Design the hollow motor shaft of a robot joint. It turns at up to 3,100 rpm round a slowly turning cable tube, carries 2.3 Nm at peak, and takes up to 16 Nm when the brake catches.

Positions along the axis, from the joint's output face:

- ball bearings 35 × 47 × 7 at 6 and at 36 mm
- gear cam, 37 mm bore, pressed on, 14 to 28 mm
- seal lip on 35 mm, 44 to 49 mm
- motor rotor, 33.1 mm bore, bonded, 54.5 to 77.5 mm
- brake wheel on 30 mm, 94.5 to 100.5 mm, gripped by a pressed-in tolerance ring that slips at 8 to 16 Nm, and held by a 1.5 mm retaining ring
- encoder hub, 30 mm bore, 102.6 to 107.2 mm, with an M2 set screw
- inside: a 22 mm tube all the way, and a 27 mm boss from the front up to 22 mm

A sensor sits just beyond 107.2 mm. 3,000 a year.

Everything on this shaft is pushed on from one end or the other, so the diameters fall away from a 39 mm shoulder in the middle. Toward the front come 37 mm for the cam and 35 mm for the bearing. Toward the back come 35, 33 and 30 mm. One part is still forced over another part's seat of the same diameter: the brake wheel's tolerance ring passes the encoder's seat, where a scratch matters little. The rear bearing passes the seal's track. At the bearing seat's 35.01 mm it could score the track and let grease out, so the track is ground to 34.95 mm, from 43 to 54.5 mm, and the bearing slides over it. A seal for 35 mm allows a shaft down to 34.84 mm (h11).

The step up from 33 mm to the track has only a 0.3 mm chamfer, too short a lead-in for the seal's lip. A full taper would leave the rotor no shoulder to stop at, so the seal goes on over a thin tapered sleeve, before the rotor.

It is turned from 42CrMo4, then hardened and ground, because the seal lip and the press fits need a hard, true surface. The cam's seat is 0.03 mm oversize.

The 25 mm bore leaves 1.5 mm round the cable tube. At the front it opens to 28 mm, up to 23 mm, to clear the boss by 0.5 mm a side.

The brake seat's wall is 2.5 mm. There 16 Nm / 2,745 mm³ gives 6 MPa in torsion. The retaining ring's groove thins the wall to 1.8 mm, but lies beyond the brake wheel, where no brake torque passes. A 1 mm deep flat at the end takes the set screw.

CAD program (CadQuery, mm):

```python
"""Large input shaft."""

import math
import cadquery as cq

journal, front_bearing, rear_bearing = 35, 6, 36
shaft_bore, tube_boss = 25, (27, 22)
cam_seat, cam_top, shoulder_d, rotor_seat, brake_seat = 37, 28, 39, 33, 30
flat, clip_groove, clip = 14, 28.6, 1.5
stack, deck = (54.5, 77.5), 88.5
PRESS = 0.03
TRACK_RELIEF = 0.05  # off the diameter of the seal's track, so that the rear bearing slides over it
BOSS_GAP = 0.5
BEARING_WIDTH = 7
FIRST_POST = 18  # under the encoder board
READ_HEAD, READ_GAP = 0.9, 0.4  # the motor encoder: height of its chip, air over the ring
PRELOAD = 2
RATCHET = 2
RATCHET_Z = 10
RATCHET_HUB = (2.5, 6)

boss_top = front_bearing + BEARING_WIDTH
encoder_board = deck + PRELOAD + FIRST_POST
shaft_top = encoder_board - READ_HEAD - READ_GAP
ratchet_seat = deck + RATCHET_Z + RATCHET - RATCHET_HUB[1]


def broken(profile, *corners, by):
    """The profile with a chamfer at the numbered corners."""
    points = []
    for k, p in enumerate(profile):
        if k in corners:
            for q in (profile[k - 1], profile[(k + 1) % len(profile)]):
                share = by / math.hypot(q[0] - p[0], q[1] - p[1])
                points.append((p[0] + (q[0] - p[0]) * share, p[1] + (q[1] - p[1]) * share))
        else:
            points.append(p)
    return points


# Diameter, from, to
shaft_steps = [
    (journal + 0.01, front_bearing, boss_top),  # front journal
    (cam_seat + PRESS, boss_top, cam_top),  # cam seat
    (shoulder_d, cam_top, rear_bearing),  # shoulder
    (journal + 0.01, rear_bearing, rear_bearing + BEARING_WIDTH),  # rear journal
    (journal - TRACK_RELIEF, rear_bearing + BEARING_WIDTH, stack[0]),  # the seal's track
    (rotor_seat, stack[0], ratchet_seat),  # rotor seat
    (brake_seat, ratchet_seat, shaft_top),  # brake seat
]
flank = [(d / 2, z) for d, z0, z1 in shaft_steps for z in (z0, z1)]

# The counterbore that clears the cable tube's boss: radius and end.
mouth, end = tube_boss[0] / 2 + BOSS_GAP, tube_boss[1] + 2 * BOSS_GAP

input_shaft_profile = broken(
    [(mouth, front_bearing), *flank, (shaft_bore / 2, shaft_top), (shaft_bore / 2, end), (mouth, end)],
    1, 3, 10, 14, by=0.3,
)

z0 = deck + RATCHET_Z + RATCHET
z1 = z0 + clip + 0.1  # DIN 471
encoder_seat = z1 + 0.5

shaft = cq.Workplane("XZ").polyline(input_shaft_profile).close().revolve(360, (0, 0), (0, 1))
groove = cq.Workplane("XY", origin=(0, 0, z0)).circle(brake_seat).circle(clip_groove / 2).extrude(z1 - z0)
# flat for the encoder disc's set screw
set_screw_flat = cq.Workplane("XY", origin=(0, flat + 2, encoder_seat)).box(
    rotor_seat, 4, shaft_top, centered=(True, True, False)
)

result = shaft.cut(groove).cut(set_screw_flat)
```
